A 460 kg oil transformer stands in a leak tray on two of these, and is pulled out along them when it is exchanged.

The rail stands on the tray's inner floor, of 3 mm steel, and is welded to it. The tray's edge rises 97 mm above that floor, and the transformer's runners must pass over it. Lengthwise, from the rail's middle, the tray's inner faces are 572 mm one way and 482 mm the other. Two runners lie across the rails, each 100 mm wide, centred 275 mm either side of the middle. Each is held by one M10 bolt per rail, through a 5 mm web; the bolts of the two rails are 550 mm apart. One of the four also earths the tank, through its rail. Bolts must go in and out from above, with no spanner underneath. Oil and damp are to be expected. We use 240 a year.

Height comes first: HEB 100 beam puts the runners 100 mm above the tray's floor, 3 mm clear of its edge. The wide lower flange spreads the load on the thin tray, and the upper one makes a flat track.

Each runner brings about 1.1 kN to a rail, little for a 6 mm web and 10 mm flanges.

The bolt holes are tapped M10 straight into the upper flange, so no nut has to be held. They sit 28 mm to one side of the web's middle, where the thread runs through the full flange and the bolt's end comes out free. The two rails therefore stand slightly inside the 550 mm bolt spacing.

A length of 900 mm carries both runners and leaves 32 mm to the nearer tray wall. The beam is sawn, drilled and tapped. Threads are plugged while the welded housing is powder coated.

The model, in build123d:

```python
"""Transformer rail; z = 0 is its mid-height, 50 mm above the tray's floor."""

from build123d import *

SKID_X = 275
RAIL_L, RAIL_H, RAIL_WEB, RAIL_FLANGE, RAIL_HOLE_Y = 900, 100, 6, 10, 28  # HEB 100
X, Y, Z = Vector(1, 0, 0), Vector(0, 1, 0), Vector(0, 0, 1)
CUT = Mode.SUBTRACT


def sweep_straight(sketch, axis, start, end, mode=Mode.ADD):
    plane, way = {"X": (Plane.YZ, X), "Y": (Plane.XZ, Y), "Z": (Plane.XY, Z)}[axis]
    extrude(Pos(way * start) * plane.location * sketch, amount=end - start, dir=way, mode=mode)


def rounds(axis, d, centres, start, end, mode=Mode.ADD):
    with BuildSketch(mode=Mode.PRIVATE) as sketch:
        with Locations(*centres):
            Circle(d / 2)
    sweep_straight(sketch.sketch, axis, start, end, mode)


def holes(axis, d, centres, start, end):
    rounds(axis, d, centres, start, end, CUT)


def pair(u, v=0):
    return [(-u, v), (u, v)]


with BuildPart() as part:
    Box(RAIL_L, RAIL_WEB, RAIL_H)
    with Locations(*[(0, 0, s * (RAIL_H - RAIL_FLANGE) / 2) for s in (-1, 1)]):
        Box(RAIL_L, RAIL_H, RAIL_FLANGE)
    holes("Z", 10, pair(SKID_X, RAIL_HOLE_Y), RAIL_H / 2 - RAIL_FLANGE, RAIL_H / 2)

result = part.part
```
